Please design the seal between a coolant tank's lid and the plate that closes its front opening. It keeps ethanol vapour and splashes of glycol-water in the tank. The tank is vented, so there is no pressure on the seal.

Both faces are flat stainless steel, 4 mm thick. With the centre of the plate as datum, the plate is 160 mm wide and 156 mm front to back, with 5 mm corner radii. The lid's opening beneath it is 134 × 130 mm, also with 5 mm corners, and a coil 126 mm across is lowered through it. Six M4 screws pull the plate down, 73 mm to the left and right, at 60 mm forward, 0 and 60 mm back. A second plate begins 2 mm behind this one.

The bath runs from −20 °C to room temperature. The yearly number is 1,000.

Two flat faces and no pressure call for a plain flat frame. EPDM stands both glycol-water and ethanol and stays elastic at −20 °C.

The frame follows the plate outside, 160 × 156 mm, and the lid's opening inside, 134 × 130 mm. That makes it 13 mm wide all round, with nothing projecting into the coil's way or toward the second plate. Ten 4.5 mm holes let the M4 screws pass without dragging the rubber. They leave 4.75 mm of rubber outside and 3.75 mm inside, so the seal is not broken at a screw.

I take 2 mm sheet and plan to squeeze it by 0.3 mm, or 15%, which lets it take up small errors of flatness in the welded lid. With the brief's six screws alone, that holds only along the sides: the front and rear edges have no screw for 146 mm. Rubber of 60 Shore A (E about 4 MPa) pushes back with at least 0.6 MPa at 15%, or 7.8 N per mm of edge, and half the plate (78 × 4 mm, I = 416 mm⁴) would bow by 5 × 7.8 × 146⁴ / (384 × 200,000 × 416) = 0.55 mm if that push stayed. It falls as the plate lifts, so the two settle at about 7.8 / (7.8 / 0.3 + 7.8 / 0.55) = 0.2 mm. That would leave at most about 0.1 mm of squeeze in the middle, less than a welded lid can be out of flat, so vapour could pass there. The gasket therefore has holes for four more M4 screws, 25 mm to the left and right at 71 mm forward and 71 mm back. I ask the plate's designer for 4.5 mm holes and the lid's designer for M4 threads at the same four places. The longest span there is then 50 mm. Even if only the 13 mm of plate over the rubber (I = 69 mm⁴) resists the same push, it bows by 5 × 7.8 × 50⁴ / (384 × 200,000 × 69) = 0.05 mm. The outline, opening and holes are cut in one stroke of a die, so they keep their positions to each other in soft rubber.

CAD program (FreeCAD, mm):

```python
"""Coil gasket. The centre of the plate is at x = 0, y = 198 here; y runs to the back, and the underside is at z = 0."""

import FreeCAD as App
import Part
from FreeCAD import Vector

M4_CLEAR = 4.5
TANK_W = 160
TANK_L = 270
TANK_Y = 255
TANK_FRONT = TANK_Y - TANK_L / 2
COIL_PLATE = (TANK_W, 156)
PLATE_R = 5
RIM = 13
GASKET_T = 2
COIL_Y = TANK_FRONT + COIL_PLATE[1] / 2
SCREW_X = 73
COIL_SCREWS = [(s * SCREW_X, COIL_Y + y) for s in (-1, 1) for y in (-60, 0, 60)]
EDGE_SCREWS = [(x, COIL_Y + y) for x in (-25, 25) for y in (-71, 71)]  # they keep the plate from bowing off the rubber at the front and rear


def pierce(shape, places, d, reach=5):
    """Round holes through the wall at each place of the piece being built."""
    holes = [Part.makeCylinder(d / 2, 2 * reach, Vector(x, y, -reach)) for x, y in places]
    return shape.cut(holes)


def opening(plate):
    return plate[0] - 2 * RIM, plate[1] - 2 * RIM


def rounded_plate(plate, y, t):
    """Plate with rounded corners, centred on (0, y) and standing on z = 0."""
    w, l = plate
    box = Part.makeBox(w, l, t, Vector(-w / 2, y - l / 2, 0))
    corners = [e for e in box.Edges if e.BoundBox.ZLength > t / 2]
    return box.makeFillet(PLATE_R, corners)


size = COIL_PLATE
y = COIL_Y
screws = COIL_SCREWS + EDGE_SCREWS
t = GASKET_T
gasket = True

p = rounded_plate(size, y, t)
if gasket:
    p = p.cut(rounded_plate(opening(size), y, t))
p = pierce(p, screws, M4_CLEAR)

result = p
Part.show(result)
```
